An intermediate belt shaft in a robot's arm needs a carrier that slides 3 mm either way along the arm to set the belt. Heights count from the tops of four cast posts, which have M4 threads 32 mm apart along the arm and 106 mm across: a round housing, 52 mm across with four M4 threads on a 44 mm circle, stands with its foot at 5 mm; a 6202 bearing (35 mm outside, outer ring 29 mm inside) has its underside at 3.5 mm and must be held there; and a 68 mm belt wheel turns 2 mm below the posts' tops, its 24 mm hub reaching up to the bearing. Belts load the bearing with up to 900 N sideways. 1,000 a year.

The space between posts and housing fixes a 5 mm plate. A 35 mm seat, 1.5 mm deep, takes the bearing's lower end; the rest of the bearing sits in the housing, so the bearing itself lines up the two. The 31 mm hole below leaves a 2 mm ledge under the outer ring and clears the hub by 3.5 mm all round.

The housing's screws come from below, where the wheel runs only 2 mm away, so their heads are countersunk.

The plate is 52 x 120 mm. Four slots, 4.5 mm wide with 6 mm of travel, fit the posts, and two 5 mm holes let a gauge pull it square. Four M4 screws at about 4 kN each hold 2.4 kN by friction, against 900 N.

Mild steel is laser-cut; the seat is bored, since a laser can't hold a bearing fit, and the housing's screw holes are drilled and countersunk.

The model, in CadQuery:

```python
"""Idler plate."""

import cadquery as cq

CLEAR = {2.5: 2.9, 3: 3.4, 4: 4.5, 5: 5.5, 6: 6.6, 8: 9}
SUNK_HEAD = 2.24  # ISO 10642 head, in thread diameters
LEAD_IN = 0.5
PLATE_T = 5
SLOT_TRAVEL = 6
PULL_HOLE = 5
IDLER_POSTS = (32, 106)
LOWER_BEARING_D = 35
BEARING_SUNK = 1.5
BEARING_LIPS = (31, 24)
HOUSING_D = 52
HOUSING_CIRCLE = 44


def tension_plate(posts, length):
    """A plate that slides along the arm on four posts; a gauge pulls it by two holes while it is locked."""
    return (
        cq.Workplane("XY")
        .box(length, posts[1] + 14, PLATE_T, centered=(True, True, False))
        .edges("|Z")
        .fillet(5)
        .faces(">Z")
        .workplane(origin=(0, 0, 0))
        .rarray(posts[0], posts[1], 2, 2)
        .slot2D(SLOT_TRAVEL + CLEAR[4], CLEAR[4])
        .cutThruAll()
        .faces(">Z")
        .workplane(origin=(0, 0, 0))
        .pushPoints([(0, -posts[1] / 2), (0, posts[1] / 2)])
        .hole(PULL_HOLE)
    )


plate = (
    tension_plate(IDLER_POSTS, HOUSING_D)
    .faces(">Z")
    .workplane(origin=(0, 0, 0))
    .cboreHole(BEARING_LIPS[0], LOWER_BEARING_D, BEARING_SUNK)
    .faces(">Z")
    .edges(cq.selectors.RadiusNthSelector(-1))
    .chamfer(LEAD_IN)
    .faces("<Z")
    .workplane(origin=(0, 0, 0))
    .polarArray(HOUSING_CIRCLE / 2, 45, 360, 4)
    .cskHole(CLEAR[4], SUNK_HEAD * 4, 90)
)

result = plate
```
